We need the bolt that locks a safety lamp's oil pot to its frame. Heights are from the pot cover's top face.

It lives in an upright tube. An M4 nut thread runs from -4 to -13, with a 3.3 mm bore above it and a 5.5 mm bore below. At -29.5 a bush with a 4 mm hole closes the tube and must keep the bolt captive after 3.2 mm of travel. The lamp room's key is a 3 mm square socket, coming up through the bush's mouth at -44.

Above, the bolt passes a 3.2 mm hole in a collar whose top is at 8.5. Over that lie 60° V grooves, 2.8 mm deep. The locked bolt must enter one by at least 2 mm without touching it, and withdraw fully below 8.5.

The key tightens to 0.5 N m. Forcing the pot puts 278 N sideways and 160 N downwards on the point. Wet, gritty service; 3,000 a year.

The bolt must be tight yet not push on the frame, so it seats on its own shoulder. A 5.3 mm body meets the nut's lower end at -13. At 0.5 N m the pull is about 0.5 / (0.2 × 0.004) = 625 N, or 91 MPa in the 2.95 mm thread relief.

It is free-cutting steel 11SMnPb30, turned from 6 mm bar and blackened. The 3 mm point ends in a 60° cone that enters the groove by 2.15 mm and stops 0.3 mm short of touching.

The body ends at -26.3, which leaves exactly 3.2 mm to the bush. Turned back that far, the tip is 1 mm below the collar's top.

A 3.8 mm shank runs down through the bush and carries the 3 mm square on its last 5 mm, hidden inside the mouth.

Forced, the point bends over the rim of the collar's hole at about 130 MPa. It has to flex 0.1 mm to get there and may take a set, so that needs a test.

The model, in CadQuery:

```python
"""Lock screw. Its shoulder tightens under the tube's nut; its point passes through the collar and stands free in a groove of the lower ring."""

from math import radians, tan
import cadquery as cq

POT_THREAD, GLASS_THREAD, BONNET_THREAD, KEEP_THREAD, LOCK_THREAD, BUSH_THREAD = 80, 65, 58, 25, 4, 6
PITCH = {POT_THREAD: 1.5, GLASS_THREAD: 1, BONNET_THREAD: 1.5, KEEP_THREAD: 1, LOCK_THREAD: 0.7, BUSH_THREAD: 0.5}
ROOT = {d: 0.75 * pitch for d, pitch in PITCH.items()}  # depth of an outside thread's relief and lead-in
RELIEF = 1.5
COVER_Z = 47
FLOOR_Z = 22  # underside of the raised floor
COLLAR_H = 8.5
V_ANGLE = 60
TIP_D = 0.4
V_SLOPE = tan(radians(V_ANGLE / 2))
POT_GROOVE_DEPTH = 2.8
LOCK_CLEAR, LOCK_TRAVEL = 0.3, 3.2  # the seated screw's cone stays this far short of its groove; its stroke
LOCK_OUT = 9
LOCK_PLAIN, LOCK_NUT, LOCK_SPARE = 4, 13, 1.2  # the nut's ends, from the tube's top; tapped beyond screw and bush
POINT_D, SHOULDER_D, SHAFT_D, SHAFT_L, SQUARE, SQUARE_H = 3, 5.3, 3.8, 14, 3, 5  # DIN 10 square
BUSH_IN = 4.5
LOCK_TUBE_L = COVER_Z - FLOOR_Z + LOCK_OUT
LOCK_BITE = POT_GROOVE_DEPTH - TIP_D / 2 / V_SLOPE - LOCK_CLEAR
SHAFT_Z = BUSH_IN + LOCK_TRAVEL - LOCK_TUBE_L


def half_section(*corners):
    """Half section through corners (r, z)."""
    return cq.Workplane("XZ").polyline(corners).close()


def lock_screw_section():
    r, root, point, body, shaft, tip = LOCK_THREAD / 2, ROOT[LOCK_THREAD], POINT_D / 2, SHOULDER_D / 2, SHAFT_D / 2, TIP_D / 2
    end, start, top = SHAFT_Z - SHAFT_L, -LOCK_PLAIN - LOCK_SPARE, COLLAR_H + LOCK_BITE
    return half_section((0, end), (shaft, end), (shaft, SHAFT_Z), (body, SHAFT_Z), (body, -LOCK_NUT), (r - root, -LOCK_NUT), (r - root, RELIEF - LOCK_NUT),
                        (r, RELIEF - LOCK_NUT), (r, start - r + point), (point, start), (point, top - (point - tip) / V_SLOPE), (tip, top), (0, top))


screw = lock_screw_section().revolve(360, (0, 0, 0), (0, 1, 0))
around_square = (  # for the lamp room's socket key
    cq.Workplane("XY", origin=(0, 0, SHAFT_Z - SHAFT_L))
    .circle(SHOULDER_D / 2)
    .rect(SQUARE, SQUARE)
    .extrude(SQUARE_H)
)

result = screw.cut(around_square)
```
